- Cushions the upper arm in a metal cuff that lifts it with 30 N for a whole shift.
- Datum: the cuff's turning axis, which passes through the outer wall.
- The cuff is a U, open at the top: 103 wide inside, its floor 82 below the axis, inner bottom corners of radius 46. Its outer wall ends 21 above the axis, its inner wall 22 below. Along the arm it is 132 at its widest and narrows toward both ends.
- A bearing flange, 24 across, stands 3.1 into the cuff at the axis.
- No metal edge may touch the arm.
- It is taken out for washing; sweat and dust.
- Leave at least 80 mm between the padded walls.
- 600 a year.

Bare edges are the danger, more than pressure: 30 N over an arm's width of pad is only about 2 kPa. So the pad is larger than the cuff all round. It is 158 wide under the arm, 13 mm past the metal on each side. It runs 10 above the outer wall, where its end curls over the arm, and 20 above the inner one.

Foam 8 mm thick leaves 87 mm between the walls. It also stands 4.9 mm above the bearing flange, which sits in a 25 mm window, so the arm does not feel it.

The blank is one flat oval, about 245 × 158, narrowing to 96 and 84 at its ends before their corners are rounded to radii of 64 and 52. A steel-rule die cuts outline and window in one stroke. The foam bends into the U by hand, with no seams under the arm, and flattens again for washing.

The model, in CadQuery:

```python
"""Cuff pad, with a window for the bearing flange.
The origin is not the turning axis but the middle of the pad's curled end, on the side toward the metal: x runs from there toward the window, y along the arm, and z through the foam toward the arm."""

import math
import cadquery as cq

BOSS_FLANGE_D = 24
SHELL_T = 2
SHELL_R = 48
SHELL_DOWN = 84
SHELL_SPAN = 107
CUFF_OVAL = {"width": 158, "outer": (96, 84, 64, 200), "inner": (84, 72, 52, 120)}
CUFF_PAD_OVER, CUFF_PAD_TOP, CUFF_PAD_TURN = -2, (15, 31), (20, 16)
FOAM_T = 8
NEUTRAL = ((1, 0.38), (3, 0.43), (math.inf, 0.5))  # the neutral fibre, by radius over thickness
LOFT_STEP = 10

# The pad's way round the arm: flat runs between way points, joined by round bends
CUFF_ROUTE = [
    CUFF_PAD_TOP,
    (SHELL_T, CUFF_PAD_TURN[0]),
    (SHELL_T, SHELL_T - SHELL_DOWN),
    (SHELL_SPAN - SHELL_T, SHELL_T - SHELL_DOWN),
    (SHELL_SPAN - SHELL_T, CUFF_PAD_OVER),
]
radii = [CUFF_PAD_TURN[1], SHELL_R - SHELL_T, SHELL_R - SHELL_T]  # on the side toward the metal
runs = list(zip(CUFF_ROUTE, CUFF_ROUTE[1:]))
ways = [math.atan2(b[1] - a[1], b[0] - a[0]) for a, b in runs]
angles = [after - before for before, after in zip(ways, ways[1:])]
tangents = [0, *[r * math.tan(angle / 2) for r, angle in zip(radii, angles)], 0]
flats = [math.dist(a, b) - s - t for (a, b), s, t in zip(runs, tangents, tangents[1:])]


def allowance(angle, outer_radius):
    """The length of a bend in the flat blank."""
    radius = outer_radius - FOAM_T
    fibre = next(share for most, share in NEUTRAL if radius <= most * FOAM_T + 1e-6)
    return angle * (radius + fibre * FOAM_T)


allowances = [allowance(angle, r) for angle, r in zip(angles, radii)]


def oval(sizes, end):
    """A cuff's blank: widest under the arm, and round toward both ends."""
    corners = []
    for start, way, (width, taper, tip, shoulder) in ((0, 1, sizes["outer"]), (end, -1, sizes["inner"])):
        corners += [(start, width / 2, tip), (start + way * taper, sizes["width"] / 2, shoulder)][::way]
    outline = [(x, -y) for x, y, _ in corners] + [(x, y) for x, y, _ in reversed(corners)]
    blank = cq.Workplane("XY").polyline(outline).close().extrude(FOAM_T)
    for x, _, radius in corners:
        blank = blank.edges("|Z").filter(lambda e: abs(e.Center().x - x) < 0.01).fillet(radius)
    return blank


window_x = flats[0] + allowances[0] - tangents[1] + CUFF_PAD_TURN[0]
window = cq.Workplane("XY").moveTo(window_x, 0).circle((BOSS_FLANGE_D + 1) / 2).extrude(FOAM_T)
blank = oval(CUFF_OVAL, sum(flats) + sum(allowances)).cut(window)


def flat(start, length):
    """The part of the blank that lies on a flat run."""
    slab = cq.Workplane("XY").box(length, 2 * CUFF_OVAL["width"], 4 * FOAM_T, centered=(False, True, True))
    return blank.intersect(slab.translate((start, 0, 0))).solids().val()


def half_width(x):
    """Half the blank's width at a place along it."""
    reach = CUFF_OVAL["width"]
    across = cq.Edge.makeLine(cq.Vector(x, -reach, FOAM_T / 2), cq.Vector(x, reach, FOAM_T / 2))
    return max(v.Y for v in blank.val().intersect(across).Vertices())


def bent(start, length, angle, radius):
    """One patch of the blank, laid round its bend."""
    steps = 3 * max(3, math.ceil(angle / LOFT_STEP))
    sections = []
    for k in range(steps + 1):
        half = half_width(start + length * k / steps)
        corners = [(start, -half, 0), (start, half, 0), (start, half, FOAM_T), (start, -half, FOAM_T)]
        section = cq.Wire.makePolygon([cq.Vector(*p) for p in corners], close=True)
        sections.append(section.rotate(cq.Vector(start, 0, radius), cq.Vector(start, 1, radius), -angle * k / steps))
    return cq.Solid.makeLoft(sections)


# The blank as worn: its flats are extruded and its bends lofted round their axes
x, place = 0, cq.Location((0, 0, 0))
zones = []
for k, run in enumerate(flats):
    zones.append(flat(x, run).moved(place))
    x += run
    if k < len(angles):
        angle, radius, length = math.degrees(angles[k]), radii[k], allowances[k]
        zones.append(bent(x, length, angle, radius).moved(place))
        place = (
            place
            * cq.Location((x, 0, radius))
            * cq.Location((0, 0, 0), (0, 1, 0), -angle)
            * cq.Location((-x - length, 0, -radius))
        )
        x += length

result = cq.Workplane("XY").newObject(zones).combine()
```
